Needle height on our dispenser is set by hand with an M5 x 0.8 screw. The slider rides on that screw and carries the needle bar through 20 mm. Datum: screw axis, and the top of the fixed lug, where the slider rests when down.

- Guide pins, 4 mm, at (−2.5, 10) and (13.5, 10), 30 high; stock lined bushes are 5.5 outside, 4 long.
- A collar, 12 across, turns on the lug and stands 2.5 high.
- The screw's upper stop, 10 across, is at 29.
- The lug ends at x −7; the head plate's face is at x 19.
- The needle bar bolts to a face at x −14: M3 at y −4 and 5, height −6; 2.5 mm dowels at height −1.
- Lines of 1.6 mm rise from needles at x −19 and −28, y −17.5 to 9.5 every 9. The bar must come off to the left with them.

The bar and needles weigh about 30 g. Make 60 a year.

Stops at 0 and 29 with 20 mm of travel leave a body 9 mm thick. It is milled from 6061, so that thread, guide holes and bar face are true to each other.

A recess 13 across and 3 deep lets the body come down over the turning collar; 6 mm of M5 thread remains. A boss raises the guides to 12 mm, with a bush at each end. The screw pulls 10 mm from the pins, so the slider would bind only above a friction of 12/(2 x 10) = 0.6, far more than lined bushes have. At the top stop the upper bushes keep just 2 mm on the pins and that limit falls to about 0.5, which I accept for a setting made by hand.

A 6 mm leg hangs outside the lug, 1 mm clear, and carries the bar's threads and dowels. A 2 mm wing reaches over the rear needles; its two 3 mm slots open to the left, so the lines leave with the bar.

CAD program (CadQuery, mm):

```python
"""Slider, drawn in the machine's frame: the screw's axis is at x -50, y -44 and the lug's top at z 103, so it stands 15 above its lower stop."""

import cadquery as cq

PRESS = 0.02
SMALL_DOWEL = 2.5
DOWEL_L = 10
WELL_PITCH = 9
OVERTRAVEL = 3
HEAD_X = -31
KNOB_AT = (-50, -44)
GUIDES = [(x, -34) for x in (-52.5, -36.5)]
GUIDE_L = 12
BUSH_D = 5.5
SCREW_D = 5
THRUST_D = 12
THRUST_T = 1.5
WASHER_T = 1
SLIDER_Z, SLIDER_T, SLIDER_LEFT, SLIDER_Y, SLIDER_LEG = 118, 9, -64, (-53, -29), 6
WING_W, WING_T, WING_FRONT, WING_R = 20, 2, -48, 4.5
THRUST_ROOM, THRUST_DEEP = THRUST_D + 1, WASHER_T + THRUST_T + 0.5  # the slider comes down over the upper collar
PLATE_ROW = -3.5 * WELL_PITCH  # the plates' front row
NEEDLE_COLUMNS = [SLIDER_LEFT - 5 - k * WELL_PITCH for k in range(2)]  # two by four, so that every needle reaches every well
NEEDLE_ROWS = [PLATE_ROW - OVERTRAVEL + (k - 3) * WELL_PITCH for k in range(4)]
BAR_Z = 108
LINE_WAY = 3
BAR_HOLES, BAR_DOWELS = ([(y + WELL_PITCH / 2, BAR_Z + z) for y in NEEDLE_ROWS[1:3]] for z in (4, 9))


def block(x0, x1, y0, y1, z0, z1):
    """A block between these faces."""
    return cq.Workplane("XY", origin=(x0, y0, z0)).box(x1 - x0, y1 - y0, z1 - z0, centered=False)


def drill(plane, points, d, depth):
    return plane.pushPoints(points).circle(d / 2).extrude(depth)


def wing_slots():
    """Open to the left, the way that the needle bar comes off with its lines."""
    tip = SLIDER_LEFT - WING_W
    return (
        cq.Workplane("XY", origin=(0, 0, SLIDER_Z + SLIDER_T))
        .pushPoints([((tip + NEEDLE_COLUMNS[0]) / 2, y) for y in NEEDLE_ROWS if y > WING_FRONT])
        .slot2D(NEEDLE_COLUMNS[0] - tip + LINE_WAY, LINE_WAY)
        .extrude(-WING_T)
    )


top, (front, back), right, tip = SLIDER_Z + SLIDER_T, SLIDER_Y, HEAD_X - 0.2, SLIDER_LEFT - WING_W
underside = cq.Workplane("XY", origin=(0, 0, SLIDER_Z))
left_face = cq.Workplane("YZ", origin=(SLIDER_LEFT, 0, 0))

wing = (
    cq.Workplane("XY", origin=(0, 0, top))
    .moveTo(KNOB_AT[0], front)
    .lineTo(KNOB_AT[0], back)
    .lineTo(tip, back)
    .lineTo(tip, WING_FRONT)
    .lineTo(SLIDER_LEFT - WING_R, WING_FRONT)
    .tangentArcPoint((SLIDER_LEFT, WING_FRONT - WING_R), relative=False)
    .lineTo(SLIDER_LEFT, front)
    .close()
    .extrude(-WING_T)
)

slider = (
    block(SLIDER_LEFT, right, front, back, SLIDER_Z, top)
    .union(block(SLIDER_LEFT + SLIDER_LEG, right, GUIDES[0][1] - 4.5, back, top, SLIDER_Z + GUIDE_L))  # boss for the bushes
    .union(block(SLIDER_LEFT, SLIDER_LEFT + SLIDER_LEG, front, back, BAR_Z, SLIDER_Z))
    .union(wing)
    .cut(wing_slots())
    .cut(drill(underside, [KNOB_AT], SCREW_D, SLIDER_T))
    .cut(drill(underside, [KNOB_AT], THRUST_ROOM, THRUST_DEEP))
    .cut(drill(underside, GUIDES, BUSH_D, GUIDE_L))
    .cut(drill(left_face, BAR_HOLES, 3, SLIDER_LEG))
    .cut(drill(left_face, BAR_DOWELS, SMALL_DOWEL - PRESS, DOWEL_L / 2))
)

result = slider
```
